Two belt drives in a robot's forearm each need their motor held square and adjustable. One design must serve both. Datum: motor axis in mid-travel, x along the belt.

- Motor: 60 mm square flange with a 50 x 2.5 mm pilot. Four M4 screws on a 70 mm circle, on the diagonals, come through the flange from behind and reach 5 mm past it.
- Seat: a flat face round a 67 x 63 mm window, with M4 threads at (-41, ±29) and (38.5, 0).
- Travel: 1.5 mm each way along x.
- Room: a pocket 78 mm high with a rounded end 50 mm from the axis on the +x side. The pulley's rim starts 7.5 mm above the seat.
- Belt pull about 100 N.
- 2,000 a year.

This is a flat adapter, so I laser-cut it from S235, tap it in a jig and zinc-plate it. At 4.76 mm it gives the motor screws just over one diameter of thread and stays 2.7 mm below the pulley.

The 50.4 mm hole centres the motor's pilot. Round it the outline spans 95 x 72 mm. The +x end is cut back in facets to follow the pocket's round end, and it still clears when the plate is slid fully out.

Three slots, each 4.5 mm wide with 3 mm of travel, lie along the belt, so the motor moves without turning. Three screws fix a plane and can't rock. With 3 kN of clamping each and friction of 0.15 they hold 1.35 kN, far above the belt's 100 N, so the slots need no teeth or jacking screw.

CAD program (FreeCAD, mm):

```python
"""Motor plate."""

import math
import FreeCAD as App
import Part
from FreeCAD import Vector

THREAD, CLEAR = 4, 4.5  # M4
PILOT, PCD = 50, 70  # of the motor
MOTOR_PLATE = [(-49, -36), (16, -36), (33, -28), (46, -6), (46, 6), (33, 28), (16, 36), (-49, 36)]
MOTOR_PLATE_R, MOTOR_PLATE_T = 4, 4.76
PLATE_SCREWS, PLATE_SLIDE = [(-41, -29), (-41, 29), (38.5, 0)], 3
UP = Vector(0, 0, MOTOR_PLATE_T)


def ring(pcd, count):
    """A bolt circle; it straddles the axes."""
    angles = [math.radians(180 / count + 360 * k / count) for k in range(count)]
    return [(pcd / 2 * math.cos(t), pcd / 2 * math.sin(t)) for t in angles]


def outline(points, radius):
    """A plate through corners (a, b), rounded to a radius."""
    corners = [Vector(a, b, 0) for a, b in points]
    solid = Part.Face(Part.makePolygon(corners + corners[:1])).extrude(UP)
    uprights = [e for e in solid.Edges if e.BoundBox.ZLength > MOTOR_PLATE_T / 2]
    return solid.makeFillet(radius, uprights)


def hole(d, at=(0, 0)):
    return Part.makeCylinder(d / 2, MOTOR_PLATE_T + 2, Vector(at[0], at[1], -1))


def slot(a, b, slide, d):
    s, r = slide / 2, d / 2
    p = [Vector(a - s, b - r, 0), Vector(a + s, b - r, 0), Vector(a + s, b + r, 0), Vector(a - s, b + r, 0)]
    wire = Part.Wire([
        Part.LineSegment(p[0], p[1]).toShape(),
        Part.Arc(p[1], Vector(a + s + r, b, 0), p[2]).toShape(),
        Part.LineSegment(p[2], p[3]).toShape(),
        Part.Arc(p[3], Vector(a - s - r, b, 0), p[0]).toShape(),
    ])
    wire.translate(Vector(0, 0, -1))
    return Part.Face(wire).extrude(Vector(0, 0, MOTOR_PLATE_T + 2))


def motor_plate():
    """The slots let the motor slide to tension its belt."""
    slots = [slot(a, b, PLATE_SLIDE, CLEAR) for a, b in PLATE_SCREWS]
    taps = [hole(THREAD, at) for at in ring(PCD, 4)]
    return outline(MOTOR_PLATE, MOTOR_PLATE_R).cut([hole(PILOT + 0.4)] + slots + taps)


result = motor_plate()
Part.show(result)
```
